This shell covers the battery of a 500 g folding drone and closes its two rear arm hinges from above. Datum: x left, y to the tail, z up from the floor, in mm.

- Battery: x ±14.45, y −40.1 to 60, z 26.45 to 64.75. It slides out rearward and must not rattle upward.
- Two battery latches push noses 2 mm high outward to x = ±17.1, at y 52 to 56.5, z 44.5.
- Behind the liner's keys the lower shell meets it at z = 25.2. From y = −7 to 26 this shell's sides reach down to z = 9.5, outside the lower shell's at x = ±17.5. Ahead of y = −7 the lower shell's head rises to z = 56.5, and a canopy closes it round this shell. Liner keys rise to z = 36.8 at y 26.2 to 31.2.
- Hinge axes at x ±29, y 48.5. The arm's top is at z = 25. A 9.6 mm cam with ears 2.4 x 13.2 must slide but not turn. Its 6.8 mm spring pushes up at z = 28.9 with 43 N, and with 54 N while the arm swings. A 2 mm screw rises through a 4.4 mm sleeve that ends at z = 21.5.
- Further screws: x ±19.9, y 56.3 from below, through the lower shell, whose top is at z = 13.3 there; x ±15, y −62.5 onto bosses at z = 52.
- Folded front arms pass above the hinges at z = 31.5.
- 60,000 a year.

The shell must guide a battery, hold two latches and carry two spring-loaded hinges, so one moulding that keeps these positions together is worth its tool. PC-ABS takes knocks and thread-forming screws.

The wall is 1.2 mm and the sides lean inward toward the top, which gives draft. Two roof ribs at x = ±9 stop 0.3 mm above the battery, and their tail ends are bevelled to lead it in.

Each latch window is 5.5 x 2.9 mm, 0.45 mm clear above and below the nose. These windows face sideways and need the mould's two slides.

The hinge covers top out at z = 30.4, which leaves 1.1 mm under the folded front arms. Inside each, a keyed pocket with a flared mouth takes the cam's ears, and short ribs seat the spring. A central boss comes down to the sleeve, so the screw clamps shell to sleeve and not to the arm. Slots in the lower edge take the liner's keys.

CAD program (FreeCAD, mm):

```python
"""Top shell."""

import math
import FreeCAD as App
import Part
from FreeCAD import Vector

SIDES = (1, -1)
WALL = 1.2
DRAFT = 0.6
PILOT = 1.35
CLEAR = 1.9
BOSS = 3.8
BELLY, TAIL, SEAM = 9.5, 60, -7
CROWN_Y, CROWN_Z, CROWN_R, CROWN_ACROSS = -3, 71.3, 480, 200
SPINE_TOP = [(0, -59.2), (16.5, -58.4), (19.4, -55), (18.8, -34), (21.3, -17), (18.5, SEAM), (18.2, 10), (15.7, TAIL - 0.6)]
SPINE_FOOT = [(0, -59.9), (16.8, -59.1), (20.1, -55.3), (19.5, -34), (22, -17), (19.2, SEAM), (19, 10), (19, TAIL)]
SPINE_Z, SPINE_EDGE, SKIRT = 72, 1.8, 57.5
DECK = 25.2
UPPER_LUG = [(16, 33), (35.8, 39.3), (38, 42), (38, 55), (34.8, 59.8), (16, 59.8)]
LUG_TOP, LUG_EDGE = 30.4, 2.2
KEY_SLOT, RAIL_TOP = (26, 31.4), 37
LATCH_Z, LATCH_WINDOW, LATCH_WINDOW_H = 44.5, (51.5, 57), 2.9


def pairs(*places):
    return [(s * x, y) for x, y in places for s in SIDES]


SPINE_SCREWS, SPINE_EAR = pairs((15, -62.5)), 52
LUG_SCREWS = pairs((19.9, 56.3))
REAR = dict(x=29, y=48.5, z=13.5)
ROOT_H = 11.5
SLEEVE = 4.4
SLEEVE_L = 9
SLEEVE_SEAT = 1
SPRING_SEAT = 15.4
CAM_D = 9.6
CAM_EARS = (2.4, 13.2, 2)
PACK = (-40.1, TAIL, 26.45, 64.75)
PACK_PLAY = 0.3
ROOF_RIBS = 9


def rect(x0, x1, y0, y1):
    return [(x0, y0), (x1, y0), (x1, y1), (x0, y1)]


def centred(w, h, x=0, y=0):
    return rect(x - w / 2, x + w / 2, y - h / 2, y + h / 2)


def flipped(points, s):
    return [(s * x, y) for x, y in points]


def both(half):
    """The whole outline from its half at +x."""
    return [(-x, y) for x, y in half[::-1] if x] + list(half)


def turned(points, angle, at=(0, 0)):
    c, s = math.cos(math.radians(angle)), math.sin(math.radians(angle))
    return [(at[0] + c * x - s * y, at[1] + s * x + c * y) for x, y in points]


def inset(points, d):
    """The polygon moved inward by d, with mitred corners."""
    way = math.copysign(1, sum(a[0] * b[1] - a[1] * b[0] for a, b in zip(points, points[1:] + points[:1])))
    out = []
    for a, b, c in zip(points[-1:] + points[:-1], points, points[1:] + points[:1]):
        m, n = (Vector(p[1] - q[1], q[0] - p[0], 0).normalize() * way for p, q in ((a, b), (b, c)))
        v = Vector(b[0], b[1], 0) + (m + n) * (d / (1 + m.dot(n)))
        out.append((v.x, v.y))
    return out


def outline(points, z, r=0):
    """The closed polygon at height z, its corners rounded by r."""
    corners = [Vector(x, y, z) for x, y in points]
    if not r:
        return Part.makePolygon(corners + corners[:1])
    arcs = []
    for a, b, c in zip(corners[-1:] + corners[:-1], corners, corners[1:] + corners[:1]):
        u, v = (a - b).normalize(), (c - b).normalize()
        half = u.getAngle(v) / 2
        middle = b + (u + v).normalize() * (r / math.sin(half) - r)
        arcs.append((b + u * (r / math.tan(half)), middle, b + v * (r / math.tan(half))))
    edges = []
    for arc, following in zip(arcs, arcs[1:] + arcs[:1]):
        edges.append(Part.Arc(*arc).toShape())
        edges.append(Part.LineSegment(arc[2], following[0]).toShape())
    return Part.Wire(edges)


def pad(points, z0, z1, r=0, draft=DRAFT):
    """Extrudes the outline from z0 to z1; it narrows by the draft on the way."""
    d = (z1 - z0) * math.tan(math.radians(draft))
    return Part.makeLoft([outline(points, z0, r), outline(inset(points, d), z1, r and max(r - d, 0.1))], True, True)


def across(points, reach, r=0):
    """Extrudes an outline seen from the side, given in y and z, from -reach to reach in x."""
    solid = Part.Face(outline(points, -reach, r)).extrude(Vector(0, 0, 2 * reach))
    solid.rotate(Vector(0, 0, 0), Vector(1, 1, 1), 120)
    return solid


def rounds(places, d, z0, z1, draft=DRAFT):
    """Bosses or cored holes, d across at z0 and narrowing by the draft toward z1."""
    h = z1 - z0
    return [Part.makeCone(d / 2, d / 2 - h * math.tan(math.radians(draft)), h, Vector(x, y, z0)) for x, y in places]


def holes(places, d, z0, z1):
    return [Part.makeCylinder(d / 2, z1 - z0, Vector(x, y, z0)) for x, y in places]


def pilots(places, mouth, end, d=PILOT):
    """Cored holes for thread-forming screws, d across 2 mm in from the mouth."""
    return rounds(places, d + 4 * math.tan(math.radians(DRAFT)), mouth, end)


def crown(drop):
    """All that lies under the back's doubly curved top, lowered by drop."""
    top, r = CROWN_R - drop, CROWN_ACROSS - drop
    edge = top - r + math.sqrt(r * r - 45 * 45)
    left, right = Vector(-45, 0, edge), Vector(45, 0, edge)
    arc = Part.Arc(left, Vector(0, 0, top), right).toShape()
    lines = Part.makePolygon([right, Vector(45, 0, top - 90), Vector(-45, 0, top - 90), left])
    face = Part.Face(Part.Wire([arc] + lines.Edges))
    face.rotate(Vector(0, 0, 0), Vector(1, 0, 0), 14)
    solid = face.revolve(Vector(0, 0, 0), Vector(-1, 0, 0), 28)
    return solid.translated(Vector(0, CROWN_Y, CROWN_Z - CROWN_R))


def pivots(arm):
    return pairs((arm["x"], arm["y"]))


def hinge_pockets(arm, top, roof):
    """The upper halves of two hinges: a keyed pocket for the cam with a flared mouth, ribs for the spring, a boss for the screw"""
    z, at = arm["z"] + ROOT_H + 0.2, pivots(arm)
    walls = rounds(at, CAM_D + 2.4, z, top, -DRAFT)
    cores = rounds(at, CAM_D + 0.4, z, top) + rounds(at, CAM_D + 1.2, z, z + 0.8, 35)
    inside = []
    for x, y in at:
        walls.append(pad(centred(CAM_EARS[0] + 2.2, CAM_EARS[1] + 2.4, x, y), z, top, draft=-DRAFT))
        cores.append(pad(centred(CAM_EARS[0] + 0.2, CAM_EARS[1] + 0.4, x, y), z, top))
        cores.append(pad(centred(CAM_EARS[0] + 1.2, CAM_EARS[1] + 1.2, x, y), z, z + 0.8, draft=35))
        for a in (45, -45):
            inside.append(pad(turned(centred(CAM_D + 1.2, 1), a, (x, y)), arm["z"] + SPRING_SEAT, top, draft=-DRAFT))
    inside += rounds(at, SLEEVE, arm["z"] - SLEEVE_SEAT + SLEEVE_L, top, -DRAFT)
    pockets = walls[0].fuse(walls[1:]).cut(cores).fuse(inside)
    return pockets.cut(pilots(at, arm["z"] - SLEEVE_SEAT + SLEEVE_L, roof, 1.6))


def spine_sections(d, past=0):
    """The top shell's plan at its foot and at its top, d inside the skin; past carries it on beyond the tail."""
    on = lambda a, b: (b[0] + (b[0] - a[0]) * (past + d) / (b[1] - a[1]), b[1] + past + d)
    return [outline(inset(both([*half[:-1], on(*half[-2:])]), d), z) for half, z in ((SPINE_FOOT, BELLY), (SPINE_TOP, SPINE_Z))]


def spine(d, past=0, edge=0):
    body = Part.makeLoft(spine_sections(d, past), True, True).common(crown(d))
    if edge:
        top = max(body.Faces, key=lambda f: f.CenterOfMass.z)
        body = body.makeFillet(edge, [e for e in top.Edges if e.CenterOfMass.y < TAIL - 2])
    return body


def lug_sections(s, d):
    """Level sections of the cover over a rear hinge, d inside its skin."""
    levels = ((0, DECK), (0.1, LUG_TOP - LUG_EDGE - d * 0.6), (LUG_EDGE - d * 0.4, LUG_TOP - d))
    return [outline(flipped([(x if q[0] > 20 else q[0] + 2 * d + k / 10, y) for (x, y), q in zip(inset(UPPER_LUG, d + k), UPPER_LUG)], s), z) for k, z in levels]


def spine_hem():
    """From the side, all that lies under the top shell's lower edge."""
    return [(-100, -20), (100, -20), (100, DECK), (KEY_SLOT[1] + 0.12, DECK), (KEY_SLOT[1], RAIL_TOP), (KEY_SLOT[0] + 0.1, RAIL_TOP), (KEY_SLOT[0] - 0.2, BELLY),
            (SEAM + 0.55, BELLY), (SEAM + 0.05, SKIRT), (-51, SKIRT), (-57.1, SPINE_EAR), (-100, SPINE_EAR)]


def latch_window():
    return centred(LATCH_WINDOW[1] - LATCH_WINDOW[0], LATCH_WINDOW_H, sum(LATCH_WINDOW) / 2, LATCH_Z)


def make_top_shell():
    pockets = hinge_pockets(REAR, LUG_TOP - WALL + 0.2, LUG_TOP - WALL)
    bosses = rounds(LUG_SCREWS, BOSS - 0.2, REAR["z"] - 0.2, LUG_TOP - WALL + 0.1, -DRAFT)
    cores = pilots(LUG_SCREWS, REAR["z"] - 0.2, REAR["z"] + 8)
    bosses = [boss.cut(core) for boss, core in zip(bosses, cores)]

    # hold the battery down, and lead it in at the tail
    under = PACK[3] + PACK_PLAY
    lead_in = across([(TAIL - 6, under), (TAIL, under), (TAIL, under + 1.5)], 20)
    within = spine(WALL / 2)
    ribs = []
    for s in SIDES:
        rib = pad(centred(0.95, TAIL - 2 - PACK[0], s * ROOF_RIBS, (TAIL - 2 + PACK[0]) / 2), under, SPINE_Z, draft=-DRAFT)
        ribs.append(rib.cut(lead_in).common(within))

    shell = spine(0, 0, SPINE_EDGE)
    for s in SIDES:
        shell = shell.fuse(Part.makeLoft(lug_sections(s, 0), True, True))
    shell = shell.cut(spine(WALL, 1))
    for s in SIDES:
        shell = shell.cut(Part.makeLoft(lug_sections(s, WALL), True, True))
    # Trims the lower edge: the short skirt at the front, the openings for the rear hinges, and the slots for the liner's keys
    shell = shell.cut(across(spine_hem(), 45))
    shell = shell.cut(across(latch_window(), 30, 0.6))

    inner = pockets.Solids
    for shape in bosses + ribs:
        inner += shape.Solids
    shell = shell.fuse(inner)
    for x, y in SPINE_SCREWS:  # ears under the canopy
        shell = shell.fuse(pad(rect(x - 2.6, x + 2.6, y - 2.6, y + 4.2), SPINE_EAR, SPINE_EAR + WALL, r=0.8))
    shell = shell.cut(holes(SPINE_SCREWS, CLEAR, SPINE_EAR, SPINE_EAR + WALL))
    return shell.removeSplitter()


result = make_top_shell()
Part.show(result)
```
